Job: cover the fog outlet in a fogger's hood, let the fan's air out, keep fingers from the fan, and pull the air duct behind it into line. 400 a year, two per machine, wiped with disinfectant.

Datum: outlet centre on the hood's face, y up, z out. The opening's outline is three 30 mm arcs about (±28, 16) and (0, −35), joined by sides that bulge 3 mm. Round it is a rebate 1.5 deep and 0.6 larger; behind that a 1.5 mm ledge reaches 4.5 mm inward, cut back for 24 × 13 mm about (0, 40).

The duct starts at z −3, its inside flush with the ledge. It stands on soft mounts, may sit 2.5 mm off, and yields to 7 N. It has an M3 insert at (0, 40), top at z −6. An air cap, Ø27, ends at z −1 in the centre and must unscrew forward.

Aligning the duct shapes the back. Three fingers, 6 mm long and tapering inward by about 4 mm, enter the duct even when it is 2.5 mm off. A spigot with 0.3 mm of play then centres it. Its outer end edge has a 1 mm chamfer all round, because the two upper fingers point only 30° upward: a duct that hangs low is still 0.9 mm low when the spigot reaches it, and a square end would land on the duct's rim by 0.6 mm. The chamfered end enters with 0.4 mm to spare and lifts the duct into line. One M3 screw at (0, 40) clamps grille and duct on the hood's ledge from both sides. Its head lies in a notch 3 mm deep.

The front is a 3 mm plate whose rim lies in the rebate. A 28 mm hole clears the air cap by 0.5 mm all round, so the cap comes off with the grille in place. The air leaves through curved slots 2.4 mm wide, too narrow for a finger, on a 9.7 mm pitch and crossed by 3 mm ribs. Only a fifth of the face inside the rim is open, about 1500 mm², so the flow has to be measured.

Fingers, spigot and slots in one piece would make a costly mould for 400 a year. It is printed in resin, with the supports on the back, and painted.

The model, in FreeCAD:

```python
"""Outlet grille."""

import FreeCAD as App
import Part
from FreeCAD import Vector

WALL = 3
PLAY = 0.3  # all round, of the body in the hood's ledge and of the spigot in the duct
GRILLE_R = 30
GRILLE_LOBES = [(28, 16), (-28, 16), (0, -35)]
GRILLE_BULGE = 3
REBATE = 1.5
FINGER_L = 6
FINGER_TAPER = 4
SPIGOT_LEAD = 1  # the fingers leave a low duct 0.9 low, and the spigot has only its play
SLOT_CENTRE, SLOT_FIRST, SLOT_PITCH, SLOTS, SLOT_W, RIB_W, RIB_ANGLE, GRILLE_RIM = 54, 17, 9.7, 11, 2.4, 3, 36, 6.5
OUTLET_D, NOTCH_Y, NOTCH_W, NOTCH_H, NOTCH_DEEP, NOTCH_SEAT = 28, 40, 12, 7, 3, 6
DUCT_WALL = 2
DUCT_IN = 2.5
CLEAR_M3 = 3.4
UP = Vector(0, 0, 1)


def shield(grow, top, bottom):
    """A grille's outline: a rounded triangle with bulging sides."""
    lobes = [Vector(x, y, 0) for x, y in GRILLE_LOBES]
    sides = []
    for start, end in zip(lobes, lobes[1:] + lobes[:1]):
        middle = (start + end) * 0.5 + (end - start).cross(UP).normalize() * GRILLE_BULGE
        sides.append(Part.Arc(start, middle, end).toShape())
    outline = Part.Face(Part.Wire(sides)).makeOffset2D(GRILLE_R + grow)
    return outline.translated(UP * top).extrude(UP * (bottom - top))


def notch_block(width, height, top, bottom):
    """A block with rounded corners, around the screw."""
    block = Part.makeBox(width, height, top - bottom, Vector(-width / 2, NOTCH_Y - height / 2, bottom))
    corners = [e for e in block.Edges if abs(e.Vertexes[0].Z - e.Vertexes[1].Z) > 0.01]
    return block.makeFillet(2, corners)


def grille_slots():
    rings = []
    for k in range(SLOTS):
        radius = SLOT_FIRST + k * SLOT_PITCH
        base = Vector(0, SLOT_CENTRE, -WALL)
        ring = Part.makeCylinder(radius + SLOT_W / 2, WALL, base)
        rings.append(ring.cut(Part.makeCylinder(radius - SLOT_W / 2, WALL, base)))
    length = 4 * SLOT_CENTRE + 40
    rib = Part.makeBox(RIB_W, length, WALL, Vector(-RIB_W / 2, SLOT_CENTRE - length / 2, -WALL))
    keep = [rib.rotated(Vector(0, SLOT_CENTRE, 0), UP, k * RIB_ANGLE) for k in range(-2, 3)]
    keep.append(Part.makeCylinder(OUTLET_D / 2 + 2, WALL, Vector(0, 0, -WALL)))
    keep.append(notch_block(NOTCH_W + 5, NOTCH_H + 6, 0, -WALL))
    field = shield(-GRILLE_RIM, 0, -WALL)
    slots = []
    for ring in rings:
        slots += ring.common(field).cut(keep).Solids
    return [slot for slot in slots if slot.Volume > 15 * WALL]


def grille_plate():
    """Its rim lies in the hood's rebate, and its body in the opening."""
    rim = shield(0, 0, -REBATE)
    rim = rim.makeChamfer(0.6, [e for e in rim.Edges if e.CenterOfMass.z > -0.01])
    body = shield(-DUCT_IN - DUCT_WALL - PLAY, -REBATE, -WALL)
    return rim.fuse(body).removeSplitter().cut(grille_slots())


spigot = GRILLE_R - DUCT_IN - DUCT_WALL - PLAY
grille = grille_plate()

# boss of the screw
grille = grille.fuse(notch_block(NOTCH_W + 4, NOTCH_H + 5, -REBATE, -WALL))

# spigot into the duct
ring = shield(spigot - GRILLE_R, -WALL, -NOTCH_SEAT)
ring = ring.makeChamfer(SPIGOT_LEAD, [e for e in ring.Edges if e.CenterOfMass.z < -NOTCH_SEAT + 0.01])  # before the fingers, which stay whole
inside = shield(spigot - GRILLE_R - 1.5, -WALL, -NOTCH_SEAT)
inside = inside.cut(notch_block(NOTCH_W + 4, NOTCH_H + 5, -WALL, -NOTCH_SEAT))
grille = grille.fuse(ring.cut(inside)).removeSplitter()

# lead-in fingers
fingers = []
edge, root, end = spigot - 0.2, spigot - FINGER_TAPER - 1.5, -NOTCH_SEAT - FINGER_L
profile = [(root, -WALL), (root, end), (spigot - FINGER_TAPER, end), (edge, -NOTCH_SEAT), (edge, -WALL)]
for x, y in GRILLE_LOBES:
    out = Vector(x, y, 0).normalize()
    across = out.cross(UP) * (RIB_W / 3)
    points = [Vector(x, y, z) + out * r - across for r, z in profile]
    fingers.append(Part.Face(Part.makePolygon(points + points[:1])).extrude(across * 2))
grille = grille.fuse(fingers).removeSplitter()

grille = grille.cut(notch_block(NOTCH_W, NOTCH_H, 0, -NOTCH_DEEP))
grille = grille.cut(Part.makeCylinder(CLEAR_M3 / 2, 20, Vector(0, NOTCH_Y, -15)))
grille = grille.cut(Part.makeCylinder(OUTLET_D / 2, 20, Vector(0, 0, -15)))

result = grille.removeSplitter()
Part.show(result)
```
